A plate-cutting table needs the four equal sides of its square frame, 1,494 mm over the outer faces; 800 sides are wanted a year. Each side carries the ends of eight loose grid strips, 1,480 mm long, whose undersides lie 45 mm below the frame's top edge, and in the worst case they bring 1,750 N spread along it. At each end a folded corner leg with a 3 mm inside bend radius lies against the outer face, held by M8 bolts at 715 mm from the side's middle, 14 mm below the top edge, and at 660 mm, 30 mm below it; hot slag falls on everything.

The side needs a ledge under the strips and a rim that keeps them from sliding off. A 50 x 50 x 5 steel angle is both: the lower flange is the ledge, and the upright is the rim and takes the leg bolts. Its ledge top lies 45 mm below the top edge, as asked. But a rolled angle has a root radius of 7 mm, and the strips end only (1,484 - 1,480) / 2 = 2 mm from the upright, so their square lower corners ride up on the radius by 2 mm and the strips don't yet lie flat. The strips' designer is therefore asked to cut off both lower corners of every strip by 8 x 8 mm, which must be done before the table is made. The cut reaches 1 mm past the radius even where a strip touches the upright, so the strips will lie flat; at the other end, then 4 mm from its upright, 45 - 4 - 8 = 33 mm of the strip still bears on the ledge.

As a beam on its two legs it sees 1,750 x 1,494 / 8 = 327,000 N mm. Nothing holds it sideways between them, so it bends about the angle's two slanting main axes, of 174,000 and 45,500 mm⁴, with 327,000 / √2 = 231,000 N mm about each. The upright's top inner edge lies 31.8 and 19.1 mm from them and takes 231,000 x (31.8 / 174,000 + 19.1 / 45,500) = 139 MPa, three fifths of the yield of S235.

Both ends are mitred at 45 degrees on the saw, so one part serves all four sides and the ledge runs on round the corner. The sharp heel of each mitre is nipped off by 3 mm, because it would otherwise foul the inside of the leg's bend. The bolt holes are 9 mm, drilled in a jig. Powder coating waits until the frame is welded.

CAD program (build123d, mm):

```python
"""Frame side. Angle 50 x 50 x 5, mitred; the heel is nipped off to clear the leg's bend.

Origin: middle of the side, on its outer face and at its underside, 50 mm below the top edge; y runs inward."""

from build123d import *

CLEAR = {3: 3.4, 4: 4.5, 5: 5.5, 6: 6.6, 8: 9}
TABLE, TABLE_H = 1500, 700
LEG_T = 3
ANGLE, ANGLE_T, ANGLE_ROOT = 50, 5, 7  # the strips' lower corners must still be cut off by 8 x 8 to clear the root radius
FRAME_L, FRAME_Z = TABLE - 2 * LEG_T, TABLE_H - ANGLE
LEG_BOLTS = [(35, 686), (90, 670)]  # from the table's corner, which lies 3 mm outside the frame's; above the floor, with the top edge at 700
UP = (0, 0, 1)
FRONT = (0, -1, 0)
UNDER = (Align.CENTER, Align.CENTER, Align.MAX)
BOTH = (-1, 1)


def at(point, normal=UP, x_dir=None):
    return Location(Plane(point, x_dir=x_dir, z_dir=normal))


def on(points, normal=UP):
    return Locations(*[at(p, normal) for p in points])


def bore(d, depth):
    Cylinder(d / 2, depth, align=UNDER, mode=Mode.SUBTRACT)


def patch(x0, x1, y0, y1, mode=Mode.ADD):
    with Locations((min(x0, x1), min(y0, y1))):
        Rectangle(abs(x1 - x0), abs(y1 - y0), align=Align.MIN, mode=mode)


def outline(points, mode=Mode.ADD):
    area = sum(a[0] * b[1] - a[1] * b[0] for a, b in zip(points, points[1:] + points[:1]))
    Polygon(*(points if area > 0 else points[::-1]), align=None, mode=mode)


def nearest(sketch, *points):
    return [sketch.vertices().sort_by_distance((*p, 0))[0] for p in points]


FRAME_HOLES = [(s * (TABLE / 2 - u), 0, z - FRAME_Z) for s in BOTH for u, z in LEG_BOLTS]

half = FRAME_L / 2
with BuildPart() as side:
    with BuildSketch(Plane.YZ) as section:
        patch(0, ANGLE, 0, ANGLE_T)
        patch(0, ANGLE_T, 0, ANGLE)
        fillet(nearest(section, (ANGLE_T, ANGLE_T)), ANGLE_ROOT)
    extrude(amount=half - LEG_T, both=True)
    with BuildSketch():
        outline([(-half, 0), (half, 0), (half - ANGLE, ANGLE), (ANGLE - half, ANGLE)])
    extrude(amount=ANGLE, mode=Mode.INTERSECT)
    with on(FRAME_HOLES, FRONT):
        bore(CLEAR[8], ANGLE_T)

result = side.part
```
